A machine gantry of 350 kg rides on rails, and this wall closes one end of its foot. Take x outward from the rail's centre and z up from the bed. The wall passes over the rail (x ±14, 44 high), a rack (x 55 to 79, 42 high), a sensor (x -46 to -31, 38 high) and ledges 22 high.

A bumper of 30 diameter, centred at x 38, z 38, meets the wall. A steel block behind it (x 32 to 52, z 27 to 61) takes the blow, up to 180 J. The foot has M5 threads at x -25 and 115, z 70.5. A fabric cover's frame lies flat over these and is screwed on at x -46 and 124, z 104. A wiper plate is screwed on at x 160, z 58 and 95, and cover cleats with M4 threads at x -40 and 163, z 171. Covers limit it to x -67 to 188 and z 190. Sparks and dust. 400 a year.

The wall is a shield, a mounting face and a striking face in one plane, so a flat laser-cut plate will do. Mild steel 6.35 thick takes M5 threads directly, about eight turns, and no nuts are needed behind it.

It spans 254.5 x 179, with its lower edge 10 above the bed. A cut-out up to z 49 clears rail, rack and sensor by at least 4. Between rail and rack a tongue 26 wide reaches down to z 26. It meets the bumper nearly across its full face and still passes 4 over the ledges. The steel block sits right behind the tongue, so the blow goes through the plate's thickness and hardly bends it.

The two screws into the foot are countersunk, because the fabric cover's frame has to lie flat over them. The cleats get 4.5 clearance holes.

CAD program (build123d, mm):

```python
"""Right end wall. Closes the end seat, carries the bellows, and meets the buffer with its tongue.

Drawn from the gantry's middle at floor level: the rail's centre is at x 975, the bed at z 724.
"""

import math
from build123d import *

def grid(us, vs):
    return [(u, v) for u in us for v in vs]


def pair(half, middle=0):
    return middle - half, middle + half


def around(centres, spots):
    return [(a + u, b + v) for a, b in centres for u, v in spots]


SKIN = 1.9  # covers
PLATE = 6.35
THICK = 19.05
CLEAR = {3: 3.4, 4: 4.5, 5: 5.5, 6: 6.6, 8: 9, 10: 11}  # clearance holes to ISO 273
BED_TOP = 724
HG30 = dict(w=28, h=26, pitch=80, screw=8, hole=9, bore=14, sink=12, block=(60, 97, 45), span=40, depth=10)
SEAT_T = 15  # as milled
GROUT = 3
RAIL_Z = BED_TOP + GROUT + SEAT_T
BUFFER_X = 1013
BLOCK_TOP = RAIL_Z + HG30["block"][2]
SOLE_TOP = BLOCK_TOP + 17
SEAT_IN = 910
SOLE_MID = SOLE_TOP - THICK / 2
WALL_SCREWS = grid((950, 1090), [SOLE_MID])
HOUSING_OUT = 1165
CHIN_Z = 914  # underside of the covers above the wall
HEM_Z = 734  # lower edge over the side panels
CLEAT_GAUGE = 25  # from the covers on either side to the screws in the end wall's upper corners
CLEAT_SCREWS = grid((SEAT_IN + CLEAT_GAUGE, HOUSING_OUT - SKIN - CLEAT_GAUGE), [895])
BELLOWS_X = 1014
BELLOWS_TOWED = grid(pair(85), [828])
WIPER_SCREW = (1135, 782)
WIPER_HOLES = grid([0], (0, 37))
SKETCH_PLANES = {"x": Plane.YZ, "y": Plane.XZ, "z": Plane.XY}
WAYS = {"x": Vector(1, 0, 0), "y": Vector(0, 1, 0), "z": Vector(0, 0, 1)}
CUT = Mode.SUBTRACT


def push(sketch, axis, start, end, mode=Mode.ADD):
    """Extrudes a sketch from start to end along "x", "y", "z" or the normal of a plane."""
    plane, way = (axis, axis.z_dir) if isinstance(axis, Plane) else (SKETCH_PLANES[axis], WAYS[axis])
    laid = sketch.moved(Pos(way * min(start, end)) * plane.location)
    extrude(laid, amount=abs(end - start), dir=way, mode=mode)


def prism(axis, corners, start, end, mode=Mode.ADD):
    """An extruded outline; a corner is (u, v), or (u, v, radius) if it is rounded."""
    with BuildSketch() as outline:
        Polygon(*[c[:2] for c in corners], align=None)
        for u, v, radius in (c for c in corners if len(c) == 3):
            fillet(outline.vertices().sort_by(lambda at: math.hypot(at.X - u, at.Y - v))[0], radius)
    push(outline.sketch, axis, start, end, mode)


def bosses(axis, spots, d, start, end, mode=Mode.ADD):
    with BuildSketch() as outline:
        with Locations(*spots):
            Circle(d / 2)
    push(outline.sketch, axis, start, end, mode)


def holes(axis, spots, d, start, end):
    bosses(axis, spots, d, start, end, CUT)


def countersunk(way, level, spots, size, depth):
    """Seats for ISO 10642 heads."""
    with Locations(*heads(way, level, spots)):
        CounterSinkHole(CLEAR[size] / 2, 1.12 * size, depth, 90)


def heads(way, level, spots):
    """Places on a face at that level, with their Z toward "+x", "-y" and so on."""
    sign, axis = (1 if way[0] == "+" else -1), way[1]
    plane = SKETCH_PLANES[axis]
    return [Plane(plane.from_local_coords(spot) + WAYS[axis] * level, plane.x_dir, WAYS[axis] * sign).location for spot in spots]


tunnel = [(925, HEM_Z), (925, 773), (BUFFER_X - 13, 773), (BUFFER_X - 13, 750), (BUFFER_X + 13, 750), (BUFFER_X + 13, 773), (1062, 773), (1062, HEM_Z)]
out = HOUSING_OUT - SKIN - 0.5
with BuildPart() as part:
    prism("y", [(SEAT_IN - SKIN, CHIN_Z - 1), (SEAT_IN - SKIN, HEM_Z), *tunnel, (out, HEM_Z), (out, CHIN_Z - 1)], -PLATE, 0)
    countersunk("-y", -PLATE, WALL_SCREWS, 5, PLATE)
    holes("y", around([(BELLOWS_X, 0)], BELLOWS_TOWED) + around([WIPER_SCREW], WIPER_HOLES), 5, -PLATE, 0)
    holes("y", CLEAT_SCREWS, CLEAR[4], -PLATE, 0)

result = part.part
```
